These sheets make up the 60 mm long stator core of a servo motor, in which an eight-pole magnet rotor of 35.1 mm turns at up to 4,500 rpm and puts about 0.8 T into the air gap. Twelve coils, each of 42 turns of 0.85 mm wire round its own tooth, are laid by a needle that needs a lane of over 2 mm, on film 0.25 mm thick and on end caps with a 1.5 mm peg at a radius of 33.3 mm over each tooth. The core is finally shrunk into an aluminium frame with a 72 mm bore, which loses 0.06 mm of its grip when hot, and the yearly need is 2,400,000 sheets.

At this number only a progressive die makes sense, in 0.5 mm M400-50A.

A closed ring with 2 mm slot openings would keep the needle out. So the sheet is a chain: the yoke is sheared at every slot, eleven times up to a 0.5 mm hinge beside a 0.8 mm hole, and once right through with a tongue and groove. The stack opens 20 degrees at each hinge, which gives a lane 2.3 mm wide at the slot's floor and 8 at its mouth. Shearing removes no metal, so the iron meets again when the stack is rolled shut.

The 36 mm bore leaves a gap of 0.45 mm. Teeth are 5.6 mm wide and carry 0.8 × 9.4 / 5.6 = 1.34 T. The yoke is 3.4 mm deep at the slot corners, or 2.6 without the hinge hole, where half a tooth's flux makes 1.4 T. The closing cut ends in an open notch instead of a hinge, which leaves only 2.1 mm, and there the same flux makes 0.8 × 9.4 / 2 / 2.1 = 1.8 T: the steel is close to saturation, but only over the notch's width of 0.8 mm. The outside is 72.1 mm, so 0.04 mm of grip remains hot. Holes of 1.6 mm take the pegs.

The part in CadQuery (millimetres):

```python
"""Stator lamination. A chain of twelve teeth. The bonded stack is opened 20 degrees at each hinge, which leaves the needle a lane 2.3 wide at the slot's floor
and 8 at its mouth; it is wound so, rolled shut again, and held shut by the frame."""

import math
import cadquery as cq

FRONT_BORE = 72
TEETH = 12
SHEET = 0.5
STATOR_BORE, SHRINK = 36, 0.1  # the hot frame gives up 0.06 of the shrink fit
TOOTH_W, SLOT_FLOOR, SHOE_ROOT, SHOE_TIP, SLOT_OPEN = 5.6, 31.5, 19.6, 18.6, 2
HINGE_T, HINGE_HOLE, TONGUE = 0.5, 0.8, 0.6
SLIT = 0.02  # the cuts are sheared and have no width
PEG_R = 33.3
PEG_D = 1.6


def slope(length, angle):
    return length * math.tan(math.radians(angle))


HALF_PITCH = 180 / TEETH
STATOR_D = FRONT_BORE + SHRINK


def slot_side(x, gap):
    """Half the width at x of what keeps a gap from its neighbour."""
    return slope(x, HALF_PITCH) - gap / 2 / math.cos(math.radians(HALF_PITCH))


SHOE_W = slot_side(SHOE_TIP, SLOT_OPEN)


def tooth():
    flank = [(STATOR_BORE / 2 - 1.5, slot_side(STATOR_BORE / 2 - 1.5, SLOT_OPEN)), (SHOE_TIP, SHOE_W), (SHOE_ROOT, TOOTH_W / 2), (PEG_R, TOOTH_W / 2)]
    return cq.Workplane("XY").polyline([*[(x, -y) for x, y in flank], *flank[::-1]]).close().extrude(SHEET)


HINGE_R = STATOR_D / 2 - HINGE_T - HINGE_HOLE / 2
SLOT_CORNER_R = SLOT_FLOOR / math.cos(math.radians(HALF_PITCH))
CUT_END = HINGE_R - HINGE_HOLE / 2
TONGUE_R = (SLOT_CORNER_R + CUT_END) / 2
HINGE_CUT = [(SLOT_CORNER_R - 0.3, 0), (CUT_END + 0.15, 0)]
CLOSING_CUT = [HINGE_CUT[0], (TONGUE_R - TONGUE, 0), (TONGUE_R, TONGUE), (TONGUE_R + TONGUE, 0), HINGE_CUT[1]]
CLOSING_ANGLE, *HINGE_ANGLES = [HALF_PITCH + 360 / TEETH * k for k in range(TEETH)]


def slit(cut):
    outline = [*[(x, y - SLIT / 2) for x, y in cut], *[(x, y + SLIT / 2) for x, y in cut[::-1]]]
    return cq.Workplane("XY").polyline(outline).close().extrude(SHEET)


def turned(body, angle):
    return body.rotate((0, 0, 0), (0, 0, 1), angle)


# the rim, with the slots' flat floors inside
lamination = (
    cq.Workplane("XY")
    .transformed(rotate=(0, 0, HALF_PITCH))
    .circle(STATOR_D / 2)
    .polygon(TEETH, 2 * SLOT_CORNER_R)
    .extrude(SHEET)
)
for k in range(TEETH):
    lamination = lamination.union(turned(tooth(), 360 / TEETH * k))

lamination = lamination.cut(cq.Workplane("XY").circle(STATOR_BORE / 2).extrude(SHEET))
lamination = lamination.cut(cq.Workplane("XY").polarArray(PEG_R, 0, 360, TEETH).circle(PEG_D / 2).extrude(SHEET))

hinge = slit(HINGE_CUT).union(cq.Workplane("XY").center(HINGE_R, 0).circle(HINGE_HOLE / 2).extrude(SHEET))
for angle in HINGE_ANGLES:
    lamination = lamination.cut(turned(hinge, angle))

closing = slit(CLOSING_CUT).union(
    cq.Workplane("XY").center(STATOR_D / 2, 0).slot2D(STATOR_D - 2 * HINGE_R + HINGE_HOLE, HINGE_HOLE).extrude(SHEET)
)
lamination = lamination.cut(turned(closing, CLOSING_ANGLE))

result = lamination
```
